A camera drone's satellite receiver sits under its nose cover, above noisy electronics. It needs a screen between the two.

- The receiver's board is 20 x 31 mm with 1.5 mm corners. Its underside is a flat ground face without parts.
- Two 1.4 mm screws come from below, on the board's long centreline, 12.5 mm to each side of its middle. They pass screen and board (0.8 mm) into plastic bosses. They are 4 mm long and need at least 2.5 mm of grip.
- A compass board lies 5 mm under the receiver, so the screen must not disturb a magnetic field.
- It carries no load beyond its own weight and the screws' clamping. Use is outdoors, dry, 0 to 40 °C.
- 100,000 a year.

The compass 5 mm below rules out steel and tinplate. Copper is non-magnetic and conducts best of the common sheets, so it screens well when thin.

The screen is a flat plate of the receiver's own size, 20 x 31 mm, with 2 mm corners. It covers the underside but for the very tips of the corners and lies against the ground face, so it needs no folded walls and no solder joint. Two 1.8 mm holes at ±12.5 mm let the 1.4 mm screws through with 0.2 mm to spare all round, and the screws that hold the receiver clamp the screen as well.

At 0.3 mm the sheet stays flat in handling. It leaves the screws 4 - 0.8 - 0.3 = 2.9 mm of grip, above the 2.5 asked.

With no bends, one press stroke pierces and blanks it, which suits 100,000 a year.

CAD program (CadQuery, mm):

```python
"""Satellite shield."""

import cadquery as cq

BOARD_HOLE = 1.8
SATELLITE_BOARD, SATELLITE_SCREWS = (67, 87, 15.5, 61, 0.8), [(77, 12.5)]
SHIELD_T = 0.3


def pairs(*spots):
    return [(x, side * y) for x, y in spots for side in ((1, -1) if y else (1,))]


result = (
    cq.Workplane("XY")
    .rect(SATELLITE_BOARD[1] - SATELLITE_BOARD[0], 2 * SATELLITE_BOARD[2])
    .extrude(SHIELD_T)
    .edges("|Z")
    .fillet(2)
    .faces(">Z")
    .workplane(origin=(0, 0, 0))
    .pushPoints(pairs((0, SATELLITE_SCREWS[0][1])))
    .hole(BOARD_HOLE)
)
```
